A router's tool carriage slides between two uprights. This one closes the right end and takes the whole feed force. Datum: feed screw's axis at the inner face; x outward, y rearward, z up.

- Two 16 mm shafts end at z ±35, 3 mm inside the face, each with an M6 end screw.
- The screw's 8 mm journal runs in two 608 bearings (22 x 7 mm) and must be held endwise both ways against 300 N.
- Beam: M5 threads at y −24.5, z 49 and −43; it is 11 mm thick and reaches z 54. Bracing block: M5 at y 1, z −145.
- Base plate, y −65 to 30, top at z −167: M6 screws at y −52.5 and 17.5, a 4 mm dowel at −17.5, all at x 7.5.
- Cover, on M4 screws at x 7.5: behind y 30, at z 30 and −47; above z 56, at y 19.
- 800 yearly.

The endwise hold sets the thickness. Two 7 mm bearings, one let in from each face with a 1 mm web between, need 15 mm. At 300 N the web shears at 300 / (π x 22 x 1) = 4.3 MPa.

A 15 x 95 mm section extruded in 6063 gives the plate its width and thickness; it is sawn to 223 mm, milled from both faces, then set up again for the holes in its lower, top and rear edges. As a lone cantilever 167 mm tall, it would bend at 300 x 167 / 3,562 = 14 MPa, so strength asks for no ribs.

The shaft seats are 3 mm deep and their floors are held to the inner face, since they share the span with the beam. The M5 heads sink 5 mm, flush with the outside. The front edge slopes back above z −66 and still leaves metal ahead of the beam.

The model, in CadQuery:

```python
"""Right upright."""

import math
import cadquery as cq

PITCH = {3: 0.5, 4: 0.7, 5: 0.8, 6: 1, 8: 1.25}  # ISO coarse threads
TAP_DRILL = {3: 2.5, 4: 3.3, 5: 4.2, 6: 5, 8: 6.8}
CLEAR = {3: 3.4, 4: 4.5, 5: 5.5, 6: 6.6}
B608_D, B608_WIDTH = 22, 7
LM16LUU_BORE = 16
DOWEL_D = 4
DOWEL_L = 10
DOWEL_PRESS = 0.02
LEAD_IN = 0.5  # chamfer at the mouth of each seat
DRILL_POINT = 140
REAM_STOCK, REAM_ROOM = 0.2, 0.6  # a reamer's hole is drilled this much smaller, and if blind this much deeper
SCREW_WAY = 17
INNER_SEAT = B608_D + 0.02  # 22 F7: the outer bearing of the pair centres the screw, and the inner one follows it
SHAFT_SEAT = 3
SHAFT_PLAY = 0.05
GANTRY_Y, GANTRY_D = 404, 95  # front edge, depth
GANTRY_MID, GANTRY_REAR = GANTRY_Y + GANTRY_D / 2, GANTRY_Y + GANTRY_D
UPRIGHT_T = 15
CROSS_Z, CROSS_T = 65, 8
UPRIGHT_Z, UPRIGHT_KNEE, UPRIGHT_TOP, UPRIGHT_SLOPE = CROSS_Z + CROSS_T, 174, 296, 31
UPRIGHT_BOLTS, UPRIGHT_LINES = (-35, 35), (5, 10)
FOOT_BLOCK_Y = 470
FOOT_BLOCK_BOLT = 22
X_SCREW_Y, X_SCREW_Z, X_SHAFT_OFF = 469, 240, 35
BEAM_Y = 444.5
BEAM_Z = 243
BEAM_PORT = 46
COUNTERBORE = 5  # depth for an M5 head
COVER_TOP_BOLT, COVER_REAR_BOLTS = 11, (26, 103)  # from the uprights' top rear edge
UP = (0, 0, 1)
DOWN = (0, 0, -1)
FRONT = (0, -1, 0)
INWARD = (-1, 0, 0)
OUTWARD = (1, 0, 0)


def turned(*points):
    """A turned piece about z, from (diameter, z) pairs."""
    half = [(d / 2, z) for d, z in points]
    return cq.Workplane("XZ").polyline(half).close().revolve(360, (0, 0), (0, 1)).val()


def tapped(m, screw_in):
    """A blind thread for a screw that goes in by screw_in."""
    thread = math.ceil(2 * (screw_in + 1.5 * PITCH[m])) / 2
    depth = math.ceil(2 * (thread + 1.7 * PITCH[m])) / 2
    core = TAP_DRILL[m]
    point = core / 2 / math.tan(math.radians(DRILL_POINT / 2))
    return turned((0, 0), (m, 0), (m, thread), (core, thread), (core, depth), (0, depth + point))


def seat(d, depth):
    """A flat-bottomed seat with a lead-in, finished by the boring head."""
    return turned((0, 0), (d + 2 * LEAD_IN, 0), (d, LEAD_IN), (d, depth), (0, depth))


def dowelled():
    """A dowel is pressed in by half its length."""
    d, depth = DOWEL_D - DOWEL_PRESS, DOWEL_L / 2
    core, floor = round(d - REAM_STOCK, 1), depth + REAM_ROOM
    point = core / 2 / math.tan(math.radians(DRILL_POINT / 2))
    return turned(
        (0, 0), (d + 2 * LEAD_IN, 0), (d, LEAD_IN), (d, depth), (core, depth), (core, floor), (0, floor + point)
    )


def on_upright(x, y, z):
    """An upright's origin is where the X screw's axis meets its inner face."""
    return (x, y - X_SCREW_Y, z - X_SCREW_Z)


middle = UPRIGHT_T / 2
front, rear = GANTRY_Y - X_SCREW_Y, GANTRY_REAR - X_SCREW_Y

# V-grooves run up the front edge
grooves = [(x + u, front + v) for x in UPRIGHT_LINES for u, v in ((-0.7, 0), (0, 0.4), (0.7, 0))]
upright_profile = [(0, front), *grooves, (UPRIGHT_T, front), (UPRIGHT_T, rear), (0, rear)]

UPRIGHT_CORNER = [
    on_upright(0, y, z)[1:]
    for y, z in ((GANTRY_Y, UPRIGHT_KNEE), (GANTRY_Y + UPRIGHT_SLOPE, UPRIGHT_TOP), (GANTRY_Y, UPRIGHT_TOP))
]

plate = (
    cq.Workplane("XY", origin=(0, 0, UPRIGHT_Z - X_SCREW_Z))
    .polyline(upright_profile)
    .close()
    .extrude(UPRIGHT_TOP - UPRIGHT_Z)
    .cut(cq.Workplane("YZ").polyline(UPRIGHT_CORNER).close().extrude(UPRIGHT_T, both=True))
)

# through holes, from the outer face
outer = cq.Workplane("YZ", origin=(UPRIGHT_T, 0, 0))
shafts = [(0, s * X_SHAFT_OFF) for s in (-1, 1)]
sunk = [on_upright(0, BEAM_Y, BEAM_Z + s * BEAM_PORT)[1:] for s in (-1, 1)]
sunk.append(on_upright(0, FOOT_BLOCK_Y, UPRIGHT_Z + FOOT_BLOCK_BOLT)[1:])
plate = plate.copyWorkplane(outer).pushPoints([(0, 0)]).hole(SCREW_WAY)
plate = plate.copyWorkplane(outer).pushPoints(shafts).hole(CLEAR[6])
plate = plate.copyWorkplane(outer).pushPoints(sunk).cboreHole(CLEAR[5], 9.5, COUNTERBORE)

# seats, threads and the dowel
upright_holes = [
    (seat(B608_D, B608_WIDTH), [(UPRIGHT_T, 0, 0)], INWARD),
    (seat(LM16LUU_BORE + SHAFT_PLAY, SHAFT_SEAT), [(0, y, z) for y, z in shafts], OUTWARD),
    (tapped(6, 12), [on_upright(middle, GANTRY_MID + y, UPRIGHT_Z) for y in UPRIGHT_BOLTS], UP),
    (dowelled(), [on_upright(middle, GANTRY_MID, UPRIGHT_Z)], UP),
    (tapped(4, 8), [on_upright(middle, GANTRY_REAR - COVER_TOP_BOLT, UPRIGHT_TOP)], DOWN),
    (tapped(4, 8), [on_upright(middle, GANTRY_REAR, UPRIGHT_TOP - z) for z in COVER_REAR_BOLTS], FRONT),
    (seat(INNER_SEAT, B608_WIDTH), [(0, 0, 0)], OUTWARD),
]
for tool, points, along in upright_holes:
    for p in points:
        plate = plate.cut(cq.Workplane(obj=tool.moved(cq.Plane(origin=p, normal=along).location)))

result = plate
```
